- Needed: 240 a year, one for each corner of an outdoor sheet steel kiosk, all alike.
- Job: joins a door opening to the end wall, and carries the door's hinges.
- Datum: the kiosk's outer vertical corner; x along the door face, y along the end wall.
- It stands between sill and head, 2000 apart.
- The door opening begins at x = 140. Four hinges are welded to its side there, from the outer face to y = 22.
- The door's seal presses on the plane y = 35, between x = 146 and 160.
- The end wall's sheet starts at y = 100, with a 30 mm flange turned into the kiosk for welding.
- A 70 mm lifting strap is welded to the door face from x = 3.
- Worst load: a 1 kPa gust on the door, 0.88 kN shared by the hinges.
- Rain and sun; coated after welding.

Hinge side, seal face and wall joint lie in different planes, and a strip with five parts to its outline reaches them all. Folding it from one piece leaves no seam at the kiosk's corner.

Material is DC01, 3 mm thick, so hinges can be welded on without burning through. The section runs unchanged over 2000 mm and has no holes, so the same post serves all four corners when turned end for end.

- Seal lip: 30 wide, 35 behind the face, so the seal lands near its middle.
- Hinge return: 35 deep, which holds the hinge leaf fully.
- Wall flange: 30, matching the wall's own.

Spread over the height, the gust bends the post by 0.88 × 2/8 = 0.22 kN m. The 100 mm side alone would carry that at 44 MPa.

The model, in build123d:

```python
"""Corner post."""

from functools import cache
from build123d import *

FRAME_T = 3
REBATE_H = 2000
REBATE_DEEP = 35
LIP = 30
POST_W, POST_DEEP = 140, 100
WALL_FLANGE = 30
ORIGIN = ((0, 0),)
X, Y, Z = Vector(1, 0, 0), Vector(0, 1, 0), Vector(0, 0, 1)


def both(half):
    return (-half, half)


def prism(axis, span, sketch, mode=Mode.ADD, centres=ORIGIN):
    plane, way = {"X": (Plane.YZ, X), "Y": (Plane.XZ, Y), "Z": (Plane.XY, Z)}[axis]
    start = Pos(way * min(span)) * plane.location
    faces = [face.moved(start * Pos(*at)) for face in sketch.faces() for at in centres]
    extrude(faces, max(span) - min(span), dir=way, mode=mode)


def outline(points):
    """A closed sketch through points; a third number rounds that corner."""
    with BuildSketch() as sketch:
        with BuildLine():
            Polyline([p[:2] for p in points], close=True)
        make_face()
        for x, y, r in (p for p in points if len(p) == 3):
            fillet(sketch.vertices().sort_by_distance((x, y, 0))[0], r)
    return sketch.sketch


def folded(points, t, r=None):
    """The section of a strip bent along points, with its metal on the right and inside radius r (t if left out)."""
    r = r or t
    spots = [Vector(*p) for p in points]
    ways = [(b - a).normalized() for a, b in zip(spots, spots[1:])]
    near, far = [], []
    for spot, before, after in zip(spots, [ways[0], *ways], [*ways, ways[-1]]):
        other = spot + (before + after).cross(Z) * (t / (1 + before.dot(after)))
        turn = before.cross(after).Z
        radii = ((), ()) if abs(turn) < 1e-9 else ((r,), (r + t,)) if turn > 0 else ((r + t,), (r,))
        near.append((spot.X, spot.Y, *radii[0]))
        far.append((other.X, other.Y, *radii[1]))
    return outline(near + far[::-1])


@cache
def make_corner_post():
    section = [(POST_W + LIP, REBATE_DEEP), (POST_W, REBATE_DEEP), (POST_W, 0), (0, 0), (0, POST_DEEP), (WALL_FLANGE, POST_DEEP)]
    with BuildPart() as part:
        prism("Z", both(REBATE_H / 2), folded(section, FRAME_T))
    return part.part


result = make_corner_post()
```
